A rubber track is tightened by pushing its front wheel's fork forward with a screw. The screw turns in a fixed steel lug and must stay in it when the fork is pulled back.

Datum is the lug's front face. The lug is 10 mm thick, with a 12.5 mm hole. The fork carries an M16 nut, 14.8 long, whose rear face is 53 mm ahead when a new track is tight. A 12 mm plate and an M16 lock nut follow in front of it. To change the track, the nut must come back 40 mm. For a stretched track it must go forward by up to 50 mm.

The push is at most 4.6 kN: 1 kN of tension and 1.3 kN of drive pull in each of two runs. A mechanic turns the screw with a spanner near the lug, in mud. Two per machine, 400 a year.

Spanner grip and thrust face can be one feature, so I turn the screw from 24 mm hexagon bar and leave a 13 mm length of it as a collar. It bears on the lug with about 376 mm²: 4,600 / 376 = 12 MPa.

Behind it a 12 mm tail passes the lug. A groove 10.2 mm back takes a standard retaining clip, so the screw stays put when the fork is drawn back.

In front, an M16 thread runs to 176 mm. With the nut 50 mm forward, the lock nut ends near 145 mm, so it still has full thread. Between collar and thread a 13 mm relief, 5 mm long, lets the nut come back to 13.2 mm, just clear of the collar. The relief is the thinnest loaded section: 4,600 / 133 = 35 MPa.

C45 suits the repeated spanner work; zinc slows the rust.

The part in CadQuery (millimetres):

```python
"""Tension screw."""

from math import cos, radians
import cadquery as cq

LUG_T = 10
SCREW_GROOVE = -LUG_T - 0.2
SCREW_L, COLLAR_L, SCREW_TAIL, RELIEF_R, RELIEF_L = 176, 13, 15, 6.5, 5
CLIP_R = 5
CLIP_GROOVE = 1.25
PIN_D = 12


def turned(*corners):
    """Revolves the half section (r, z) about z."""
    return cq.Workplane("XZ").polyline(corners).close().revolve(360, (0, 0), (0, 1))


groove, r = SCREW_GROOVE, PIN_D / 2
screw = turned(
    (0, -SCREW_TAIL), (r - 0.5, -SCREW_TAIL), (r, 0.5 - SCREW_TAIL), (r, groove - CLIP_GROOVE), (CLIP_R, groove - CLIP_GROOVE),
    (CLIP_R, groove), (r, groove),
    (r, COLLAR_L), (RELIEF_R, COLLAR_L), (RELIEF_R, COLLAR_L + RELIEF_L), (8, COLLAR_L + RELIEF_L), (8, SCREW_L - 1.5), (6.5, SCREW_L), (0, SCREW_L),
)
collar = cq.Workplane("XY").polygon(6, 2 * 12 / cos(radians(30))).extrude(COLLAR_L)

result = screw.union(collar)
```
